The deck of a mobile robot stands on one sheet-metal column. Its foot joins the column to the chassis and has to put it back in the same place after a repair. Origin: the column's axis.

- Column: welded on top, 180 (x) x 160 (y) mm outside, 2 mm wall.
- Chassis: M8 threads at x ±103, y ±25 and ±75; two 6 mm pins at (±103, 0). Screws go in from above, outside the column.
- Three cable grommets with lips of 54 mm diameter stand in the chassis at (0, -30), (-50, 0) and (50, 0), and must stay free.
- Load: 400 N down besides the deck's own weight, and a push of 200 N in y, 660 mm above the foot.
- The foot stays in view, and hands touch its edges.
- Number needed: 200 a year.

A push of 200 N at 660 mm is 132 N m. Tilting about the front edge, the rearmost pair of screws takes about 230 N each. The screws stand 13 mm outside the column's wall, so on a 25 mm strip of 6 mm plate the bending is 230 x 13 / 150 = 20 MPa. Plain S235 does.

The plate is 240 x 190 mm and laser cut. An M8 button head leaves 6 mm to the wall, room for the weld. The opening is 156 x 136 mm: it passes the outer grommets' lips by 1 mm and still leaves 10 mm of plate inside the wall.

Welding pulls the plate, so the two pin holes are drilled and reamed afterwards, from below, in the same jig as the chassis's. The screws have 9 mm clearance holes and only clamp; the pins place the column. The flat plate is tumbled before welding, which breaks its edges.

The part in CadQuery (millimetres):

```python
"""Column foot."""

import cadquery as cq

COLUMN_W = 180
COLUMN_D = 160
FOOT_SIZE = (240, 190, 6)
FOOT_BOLTS = [(s * 103, y) for s in (1, -1) for y in (-75, -25, 25, 75)]
FOOT_DOWELS = [(103, 0), (-103, 0)]
CLEAR = {3: 3.4, 4: 4.5, 5: 5.5, 6: 6.6, 8: 9}

window = (
    cq.Workplane("XY")
    .rect(COLUMN_W - 24, COLUMN_D - 24)
    .extrude(FOOT_SIZE[2])
    .edges("|Z")
    .fillet(20)
)

result = (
    cq.Workplane("XY")
    .box(*FOOT_SIZE, centered=(True, True, False))
    .edges("|Z")
    .fillet(6)
    .cut(window)
    .cut(cq.Workplane("XY").pushPoints(FOOT_BOLTS).circle(CLEAR[8] / 2).extrude(FOOT_SIZE[2]))
    .cut(cq.Workplane("XY").pushPoints(FOOT_DOWELS).circle(6 / 2).extrude(FOOT_SIZE[2]))
)
```
